A retaining ring holds a bearing in its housing, but its lugs would rub on the turning inner ring. Design the piece that goes between them.

Measure from the bearing's lower face. The housing's bore is 32 mm. The bearing's outer ring runs from 24 to 32 mm in diameter; its inner ring is 23.8 mm outside and turns at up to 80 rpm. The retaining ring is a DIN 472 32 × 1.2. Its groove is 1.3 mm wide and begins nominally 1.5 mm below the bearing. The shaft's weight seats it on the groove's lower wall, so its upper face is then 1.6 mm below the bearing. Its lugs reach in to 22.6 mm diameter.

The shaft should keep 0.1 mm of end play after tolerances. Working thrust is upward, away from this piece, so it carries only the shaft train's weight and about 10 N during suck-back. The place is dry. We build 300 a year.

The piece must press on the outer ring alone and fill a gap that varies with tolerances. A plain ring of 303, turned from bar, does that.

Its bore is 28 mm, which clears the turning inner ring by 2.1 mm all round and still leaves, between the chamfers, a land 1.35 mm wide on the outer ring. The outside is 31.9 mm, so it drops into the 32 mm bore. Once ground it is nominally 1.5 mm thick, and that distance keeps the lugs off the inner ring.

At assembly one face is ground until the shaft has 0.1 mm of end play. Given stock to grind, that takes up the tolerances of housing, bearings and shaft in one cheap piece. A blank of 1.5 mm has none: it leaves 0.1 mm at nominal sizes, and two bearings each up to 0.12 mm narrow and a retaining ring up to 0.06 mm thin raise that to 0.4 mm, before housing and shaft add theirs. So the blank is turned 2.2 mm thick, as the model has it, and ground on its plain face. Of the 0.7 mm of stock, bearings and retaining ring can claim 0.3 mm, which leaves 0.4 mm for housing and shaft. Both edges of one face have 0.3 mm chamfers. With so little load, strength decides nothing here.

The model, in CadQuery:

```python
"""Support ring, as turned and not yet ground, drawn upside down: z = 0 is the chamfered face, which lies against the bearing's lower face, and +z points down."""

import cadquery as cq

edge = 0.3
bearing_d = 32
support_ring = 1.5  # nominal, once ground to leave 0.1 of end play; keeps the retaining ring's lugs off the inner ring
grinding_stock = 0.7  # on the plain face
blank = support_ring + grinding_stock
spacer_play = 0.1
bearing_shoulder_d = 28

result = (
    cq.Workplane("XY")
    .circle((bearing_d - spacer_play) / 2)
    .circle(bearing_shoulder_d / 2)
    .extrude(blank)
    .faces("<Z")
    .edges()
    .chamfer(edge)
)
```
